- Closes the bore behind a roller bearing at the suction end of a screw compressor, and keeps the bearing's outer ring in place.
- The bore is Ø72 in cast iron. From the bearing's face (0) it runs 10 mm to the casing's end face, where its edge has a 1 mm chamfer.
- A flat cast flange is later bolted over that end face and covers the whole bore.
- The bearing's outer ring offers a face from Ø59 to Ø72. The rotor's end turns inside it at 2,475 rpm and stands 1 mm proud of the bearing.
- No oil may leak out. At a stop the room can hold 11 bar, so the plug is pushed outward with 1.1 × π/4 × 72² = 4.5 kN.
- Temperature from a cold room to 110 °C.
- 600 a year.

Because the flange covers the whole bore, the plug needs no screws or thread. It is a 9.8 mm disc that all but fills the space between bearing and flange, and the 4.5 kN passes straight through it without bending it. The space is 10 mm, and a plug of that same length would have no play lengthwise: one that came out 0.1 mm too long could hold the flange off the end face by as much. So the length is 9.8 ±0.05 mm; the 0.2 mm of play does the bearing no harm.

The inner face is recessed 3 mm inside a 5 mm rim. The rim meets only the bearing's outer ring, and the rotor's end keeps 2 mm of air.

An O-ring of 3 mm cord sits in a groove 2.4 deep halfway along, squeezed by about a fifth against the bore. The 1 mm chamfer on the leading edge helps the plug into the bore.

It is turned from C45 bar and parted off. At Ø71.94 it has 0.06 of play. Steel grows nearly as the iron does; aluminium would gain about 72 × 12×10⁻⁶ × 90 = 0.08 mm on it at 110 °C and jam.

The model, in CadQuery:

```python
"""Bearing plug. Closes the bore behind the roller bearing; the flange holds it in. z runs outward from the bearing's face."""

import cadquery as cq

CASING_L = 285
FEMALE_FRONT = (35, 72, 17)
FRONT_SEAT = 258
PLUG_PLAY = 0.2  # lengthwise, so that the plug never holds the flange off the casing; the length is made to ±0.05
PLUG_L, PLUG_RECESS = CASING_L - FRONT_SEAT - FEMALE_FRONT[2] - PLUG_PLAY, 3


def o_ring_groove(r, z):
    """In an outside of radius r, for a cord of 3."""
    return cq.Workplane("XY", origin=(0, 0, z - 2)).circle(r + 1).circle(r - 2.4).extrude(4)


r = (FEMALE_FRONT[1] - 0.06) / 2
plug = (
    cq.Workplane("XY")
    .circle(r)
    .extrude(PLUG_L)
    .faces("<Z")
    .chamfer(1)
    .faces("<Z")
    .workplane()
    .circle(r - 5)
    .cutBlind(-PLUG_RECESS)
    .cut(o_ring_groove(r, PLUG_L / 2))
)

result = plug
```
